Each of a drone's four hand-folded arms needs a follower that holds it at both ends of its swing. The follower slides up and down a fixed post, 5.2 mm across with flats 4.4 and 4.0 apart, and must not turn; a coil spring, 6.1 outside and 4.3 inside, pushes it with 39 N at the stops and 50 N at the crest onto the arm's root, in a pocket 8.25 across. The root's face has two opposite notches 0.6 deep with ramps over 18° of turn; at either stop the middle of one ramp of each notch lies 10° from the line square to the flats 4.0 apart. The post's flats end in a shoulder 2.3 above that face, on which the spring must never land. It is greased, works outdoors to 40 °C, and 400,000 are needed a year.

The piece rubs on plastic under 50 N, so I choose acetal, which slides well and moulds accurately. It is a disc 8 mm across, which leaves 0.12 mm a side in the pocket.

The thickness follows from the shoulder. At the stops the disc stands about 0.3 mm above the root's face, and wear can let it down to that face but no further, so it must be thicker than 2.3 mm for the spring always to stay on it. I make it 2.4. Any thinner than the shoulder's height, and with wear the spring could come to rest on the post and the arm would go loose.

Two opposite lobes, 0.6 mm high, have helical flanks over 18°, the same as the notches, so they bear on a surface rather than an edge. They lie square to the flats 4.0 apart and are 20° wide at the tip, so at both stops they rest half way up a ramp and press the arm home. Without friction the ramp turns 39 N into 39 × 0.6 / 0.314 = 75 N mm, and friction adds to what the hand must overcome. The bore, 4.6 × 4.2 mm with rounded corners, leaves 0.1 mm a side on the flats, enough to slide without rocking much.

The model, in build123d:

```python
"""Detent cam."""

from math import cos, radians, sin, tan
from build123d import *

DRAFT = 1.0
POST_D = 5.2
POST_FLATS = (4.4, 4)
FIT = 0.2
CAM_D = 8
CAM_T = 2.4
LOBE_H = 0.6
LOBE_HALF = 10
RAMP = 18


def slope(angle):
    return tan(radians(angle))


def boss(points, z0, z1, d, draft=DRAFT, mode=Mode.ADD):
    """Round posts from z0 to z1, d across at z1."""
    height, base = abs(z1 - z0), (Align.CENTER, Align.CENTER, Align.MIN)
    with Locations(*(Plane((p[0], p[1], z0), x_dir=(1, 0, 0), z_dir=(0, 0, z1 - z0)) for p in points)):
        if draft:
            Cone(d / 2 + height * slope(draft), d / 2, height, align=base, mode=mode)
        else:
            Cylinder(d / 2, height, align=base, mode=mode)


def lobes(z, r, heading, half):
    """Two opposite sectors under z with helical flanks: the cam's lobes, or the notches that they run in. half is the half angle at the tip."""
    def wedge(angle, level):
        rays = [(1.5, -angle), (2 * r, -angle), (2 * r, 0), (2 * r, angle), (1.5, angle)]
        return Wire.make_polygon([(reach * cos(radians(a)), reach * sin(radians(a)), level) for reach, a in rays])
    sector = Solid.make_loft([wedge(half, z - LOBE_H), wedge(half + RAMP, z)], ruled=True) & Solid.make_cylinder(r, 3, Plane((0, 0, z - 2)))
    return [Rot(0, 0, heading + turn) * sector for turn in (0, 180)]


with BuildPart() as cam:
    boss([(0, 0)], 0, CAM_T, CAM_D, 0)
    add(lobes(0, CAM_D / 2 - 0.1, 90, LOBE_HALF))
    with BuildSketch(Plane.XY.offset(-LOBE_H)):
        Circle((POST_D + FIT) / 2)
        Rectangle(POST_FLATS[0] + FIT, POST_FLATS[1] + FIT, mode=Mode.INTERSECT)
    extrude(amount=LOBE_H + CAM_T, mode=Mode.SUBTRACT)

result = cam.part
```
